The floor of a tracked robot closes the body and backs up the belts that run beneath it. Positions are x across and y along, from its centre. All screws are M3.

- Side frames, outer faces at x ±166: screws at x ±163, y 0, ±82 and ±164.
- Bulkheads, outer faces at y ±187: screws at y ±183, x ±60 and ±112.
- Spine: x 0, y ±55 and ±165.
- Inside, battery decks: x ±34 and ±148, y ±115.5. Cross ribs: the same x, y 0.
- Wear strips 384 mm long lie on its outside. The belts' tooth tips pass 5.3 mm below the frame.
- The loaded robot weighs 1,177 N, and may stand on one stone under a belt.
- Belt teeth pushed inward must not catch its front or rear edge.
- Ten a year; wet grit.

One stone can put much of 1,177 N on a small spot between the ribs, so dents decide the material. 7075-T6 yields at about 500 MPa, against 275 MPa for 6061-T6. In 2 mm sheet it also leaves 3.3 mm for the wear strips and the belt's play.

The plate is 332 mm wide, flush with the side frames, and 390 mm long, 6 mm more than the strips. It therefore stands 8 mm past the bulkheads. There the front and rear edges are milled to 30° ramps that end in 0.3 mm, and a tooth that is pushed in slides over them. Each ramp takes 2.9 mm off the plate's outer face, which is left 384 mm long and backs the strips to their ends. In a plate only as long as the strips, the same ramps would leave a gap of up to 1.7 mm behind the strips' ends, where a tooth could catch.

All 34 holes are plain 3.4 mm clearance holes, so the laser cuts them together with the outline. There are no bends: decks and ribs stiffen the sheet across. Black anodising protects it from the wet.

The part in OpenSCAD (millimetres):

```openscad
// Bottom skin. Carries the lower runs of the belts; the decks' walls and the bay ribs stiffen it across.
//
// Drawn upside down: z = 0 lies against the frame, and z points down, toward the belts.

$fn = 96;
eps = 0.01;

CLEARANCE_3 = 3.4;
AXLE_GAP = 510;
SIDE_AT = 160;
SIDE_T = 6;
BULKHEAD_X = 72;
BULKHEAD_T = 8;
BULKHEAD_Y = AXLE_GAP / 2 - BULKHEAD_X;
SKIN_T = 2;
SKIN_HALF = [SIDE_AT + SIDE_T, BULKHEAD_Y + BULKHEAD_T / 2];
SKIN_R = 2;
STRIP_OVER = 5;
STRIP_HALF = SKIN_HALF[1] + STRIP_OVER;
BOTTOM_HALF = STRIP_HALF + 3;  // room for the bottom skin's ramps past the strips' ends, which it backs
RAMP_ANGLE = 30;  // leads the belt's teeth onto the strips and the bottom skin
RAMP_LAND = 0.3;
SLIDE_STRIP_AT = 60;
EDGE_SCREW_AT = SIDE_AT + SIDE_T / 2;
EDGE_SCREW_Y = [-164, -82, 0, 82, 164];
SKIN_SCREW_AT = 112;
KEEL_SCREW_Y = [-165, -55, 55, 165];
DECK_AT = 28;
DECK_SCREW_X = [6, 120];
DECK_SCREW_Y = [-115.5, 115.5];

SKIN_STRIP_SCREWS = [for (s = [1, -1], e = [1, -1]) [s * SLIDE_STRIP_AT, e * BULKHEAD_Y]];
SKIN_EDGE_SCREWS = [for (s = [1, -1], y = EDGE_SCREW_Y) [s * EDGE_SCREW_AT, y]];
SKIN_OWN_SCREWS = [for (s = [1, -1], e = [1, -1]) [s * SKIN_SCREW_AT, e * BULKHEAD_Y]];
SKIN_DECK_SCREWS = [for (s = [1, -1], x = DECK_SCREW_X, y = DECK_SCREW_Y) [s * (DECK_AT + x), y]];
SKIN_RIB_SCREWS = [for (s = [1, -1], x = DECK_SCREW_X) [s * (DECK_AT + x), 0]];
SKIN_SCREWS = concat(SKIN_STRIP_SCREWS, SKIN_EDGE_SCREWS, SKIN_OWN_SCREWS);
BOTTOM_SKIN_HOLES = concat(SKIN_SCREWS, SKIN_DECK_SCREWS, SKIN_RIB_SCREWS,
                           [for (y = KEEL_SCREW_Y) [0, y]]);

// The wedges that come off both ends of a plate on which a main belt slides.
module ramps(thickness, half) {
    slope = tan(RAMP_ANGLE);
    run = (thickness - RAMP_LAND) / slope;
    for (m = [0, 1])
        mirror([m, 0])
            polygon([
                [half - run - eps / slope, thickness + eps],
                [half + eps, RAMP_LAND - eps * slope],
                [half + eps, thickness + eps]
            ]);
}

module skin_outline() {
    difference() {
        offset(r = SKIN_R)
            square([2 * (SKIN_HALF[0] - SKIN_R), 2 * (BOTTOM_HALF - SKIN_R)], center = true);
        for (p = BOTTOM_SKIN_HOLES)
            translate(p)
                circle(d = CLEARANCE_3);
    }
}

difference() {
    linear_extrude(SKIN_T)
        skin_outline();
    rotate([90, 0, 90])
        linear_extrude(2 * (SKIN_HALF[0] + eps), center = true)
            ramps(SKIN_T, BOTTOM_HALF);
}
```
